Three insulated wires have to run the length of a small 12 V motor, from the brushes to the gear end, past an armature that turns at 4,900 rpm. Design the piece that keeps them off it. Lengths count from the gear end of the steel motor can.

- The can is 57.8 mm long, with a bore of 31 mm. The armature core is 24 mm across and lies from 11 to 49 mm. Its winding is 21.6 mm across and reaches from 4.5 to 55.5 mm, with its ends rounded to a radius of 5 mm.
- The wires pass between the end of a magnet and a tie screw, 5.8 mm apart.
- Neighbouring parts leave the stretch from 2.7 to 57.8 mm free.
- At the gear end the wires leave by a hole 12.2 mm from the motor's axis.
- No wire is thicker than 1.15 mm. They are threaded through as the motor is stacked.
- The piece is bonded to the can and must stay put under vibration. Air outside is -20 to 60 °C, and the motor adds its own heat.
- Yearly need: 50,000.

Between the can's bore and the core there is 15.5 - 12 = 3.5 mm, and that decides the section. Three wires of 1.15 mm, packed in a triangle, need a round hole of 2.155 x 1.15 = 2.48 mm. A bore of 2.6 mm lets them slide through during stacking. With a 0.2 mm wall the tube is 3 mm across, which leaves almost 0.5 mm to the spinning core after the glue.

A wall that thin has to be stiff and should insulate as well, in case a wire's cover is damaged. Filament-wound glass-epoxy tube does both and bonds well to the can. It is bought as tube, sawn to length and deburred at both ends, where a sharp edge would cut into the wires' covers. So it needs no tool of its own.

The length is 51 mm. Placed from 6 to 57 mm, the tube covers the whole core and runs 5 mm past it at the gear end and 8 mm at the brush end. Only the last 1.5 mm of the winding at the gear end lie bare. There the winding is rounded down to 18.7 mm across or less, and the wires, on their way to a hole at 12.2 mm, pass it with 12.2 - 1.24 - 9.35 = 1.6 mm to spare. The 3.3 mm left free at the gear end lets the wires bend inward to their hole.

The part in CadQuery (millimetres):

```python
"""Wire duct. z = 0 is its gear end, which lies 6 mm inside the can's."""

import cadquery as cq

DUCT_D = 3
DUCT_BORE = 2.6
DUCT_L = 51

result = (
    cq.Workplane("XY")
    .circle(DUCT_D / 2)
    .circle(DUCT_BORE / 2)
    .extrude(DUCT_L)
)
```
